A toy tank's two lower axles run below its side rails. Four of these parts, one at each end of each axle, hang them there.

Datum: the screw line on the rail's flat outer face, at the part's middle.

- Fixing: two 2 mm tapping screws at ±7.5 mm on the line.
- Axle: a plain 2 mm steel rod, centre 9.5 mm below the line, about 190 rpm. Tank weight and rubber tracks always push it upward.
- Outside the rail there are 3.5 mm to the pulley's inner face. A 2.7 mm long, 5.5 mm diameter collar shares that space, and the axle needs some end play.
- A fixed 2 mm shaft passes through the rail 12.5 mm from the middle, on the line.
- Nothing may hang more than 5 mm below the axle's centre.
- Load from the weight: at worst the whole tank on one hanger, 1.5 N.
- Other holes, if any, at 5 mm pitch.
- Dry indoor use; 200,000 a year.

Only 0.8 mm is left between rail and collar, and part of that must stay as play. A flat 0.5 mm steel stamping leaves 0.3 mm a side; a moulded arm that thin would be weak.

The axle is always pushed upward, so it needs no close bearing. It runs against the top of a 3 mm hole centred 10 mm below the screw line, which puts the axle at 9.5 mm. Pressure from the weight is low: 1.5 N / (2 × 0.5 mm) = 1.5 MPa.

The bar is 20.5 mm long, so it ends 1.25 mm short of the neighbouring shaft. The stem tapers from 10 mm to a round end of 2.7 mm radius, which leaves 1.2 mm round the hole and reaches 3.2 mm below the axle. The bar has four 2.2 mm holes at 5 mm pitch; the outer two take the screws.

Holes and outline are cut in one stroke, so the holes keep their places. Nickel plating keeps rust off.

The model, in FreeCAD:

```python
"""Hanger."""

import math

import FreeCAD as App
import Part
from FreeCAD import Vector

PITCH = 5
CLEAR = 2.2  # for an M2 or 2 mm tapping screw
HANGER_DROP, HANGER_BORE = 2 * PITCH, 3
HANGER_T, HANGER_L, HANGER_BAR = 0.5, 20.5, 5.4
HANGER_NECK, HANGER_CORNER = 10, 0.6
HANGER_SCREW_X = 1.5 * PITCH


def hanger_outline():
    """x, y and corner radius; the stem tapers to a round end about the axle's hole."""
    bar, neck = HANGER_BAR / 2, HANGER_NECK / 2
    reach = math.hypot(neck, HANGER_DROP - bar)
    flank = math.atan2(neck, HANGER_DROP - bar) - math.asin(bar / reach)
    right = [(neck, -bar, HANGER_CORNER), (HANGER_L / 2, -bar, HANGER_CORNER), (HANGER_L / 2, bar, HANGER_CORNER)]
    return [(0, -HANGER_DROP - bar / math.sin(flank), bar), *right, *[(-x, y, r) for x, y, r in reversed(right)]]


def rounded_polygon(outline):
    """Closed wire through the corners, each rounded to its own radius."""
    points = [Vector(x, y, 0) for x, y, r in outline]
    arcs = []
    for i, (x, y, r) in enumerate(outline):
        corner = points[i]
        before = (points[i - 1] - corner).normalize()
        after = (points[(i + 1) % len(points)] - corner).normalize()
        half = before.getAngle(after) / 2
        inward = (before + after).normalize()
        setback = r / math.tan(half)
        arcs.append((corner + before * setback, corner + inward * (r / math.sin(half) - r), corner + after * setback))
    edges = []
    for i, (start, middle, end) in enumerate(arcs):
        edges.append(Part.LineSegment(arcs[i - 1][2], start).toShape())
        edges.append(Part.Arc(start, middle, end).toShape())
    return Part.Wire(edges)


HANGER_HOLES = [*[(k * PITCH - HANGER_SCREW_X, 0, CLEAR) for k in range(4)], (0, -HANGER_DROP, HANGER_BORE)]

blank = Part.Face(rounded_polygon(hanger_outline()))
hanger = blank.extrude(Vector(0, 0, HANGER_T))
for x, y, d in HANGER_HOLES:
    hanger = hanger.cut(Part.makeCylinder(d / 2, HANGER_T + 2, Vector(x, y, -1)))

result = hanger
Part.show(result)
```
